Top end of a push corer that a robot arm presses into sea-bed mud. Heights are from the top end of the core tube.

- Core tube: acrylic, 76 mm outside and 70 inside; the head is glued in.
- Handle: a 12 mm pin, 100 long, across the axis at a height of 68. An M6 × 12 set screw locks it.
- Valve: a rubber disc 68 mm across and 2 thick, with a 25 mm bore. It must lie flat at a height of 12.
- Water must leave freely as the tube goes down at about 50 mm/s. On the way up nothing may flow back, so that suction holds the core.
- Up to 300 N at the handle, in any direction.
- Sea water, 6,000 m.
- Three a year.

Solid PVC doesn't corrode, glues to acrylic and turns easily, so the head comes from bar in two chuckings.

A 69.9 mm spigot enters the tube by 20 mm, and a 12 mm flange rests on its end. Three 8 mm holes pass through both. At 50 mm/s the water leaves them at about 1.3 m/s, which costs only some 10 N of push. The rubber disc lies over the holes, lifts on the way down and seals on the way up. It is stretched into a 26 mm neck, in a groove 2.65 mm high that holds it but lets it flap.

Above that a 28 mm stem carries the handle in a cross hole. The set screw's thread comes down from the top. A sideways 300 N bends the neck's foot, 56 mm below the handle, with 17 N·m, or 10 MPa, where PVC bears about 50.

CAD program (CadQuery, mm):

```python
"""Corer head."""

import cadquery as cq

LEAD_IN = 0.5
PLAY = 0.05  # comes off the shaft of a slip fit
CORER_D = 76
CORER_WALL = 3

CORER_BORE = CORER_D - 2 * CORER_WALL
FLAP_Z = 12
FLAP_BORE = 26
FLAP_GROOVE = 2.65
HANDLE_D = 12
HANDLE_Z = 68
CORER_TOP = 87

spigot = (
    cq.Workplane("XY", origin=(0, 0, -20))
    .circle(CORER_BORE / 2 - PLAY)
    .extrude(20)
    .faces("<Z")
    .edges()
    .chamfer(LEAD_IN)
)
flange = cq.Workplane("XY").circle(CORER_D / 2).extrude(FLAP_Z).faces("|Z").edges().chamfer(LEAD_IN)
neck = cq.Workplane("XY", origin=(0, 0, FLAP_Z)).circle(FLAP_BORE / 2).extrude(FLAP_GROOVE)
shaft = (
    cq.Workplane("XY", origin=(0, 0, FLAP_Z + FLAP_GROOVE))
    .circle(14)
    .extrude(CORER_TOP - FLAP_Z - FLAP_GROOVE)
    .faces(">Z")
    .edges()
    .chamfer(LEAD_IN)
)

handle_hole = cq.Workplane("YZ", origin=(0, 0, HANDLE_Z)).circle(HANDLE_D / 2).extrude(14, both=True)
screw_hole = cq.Workplane("XY", origin=(0, 0, CORER_TOP)).circle(6 / 2).extrude(HANDLE_Z - CORER_TOP)  # M6 for the set screw
flap_holes = (
    cq.Workplane("XY", origin=(0, 0, FLAP_Z))
    .polarArray(25, 90, 360, 3)
    .circle(8 / 2)
    .extrude(-(FLAP_Z + 20))
)

head = (
    spigot.union(flange)
    .union(neck)
    .union(shaft)
    .cut(handle_hole)
    .cut(screw_hole)
    .cut(flap_holes)
)

result = head
```
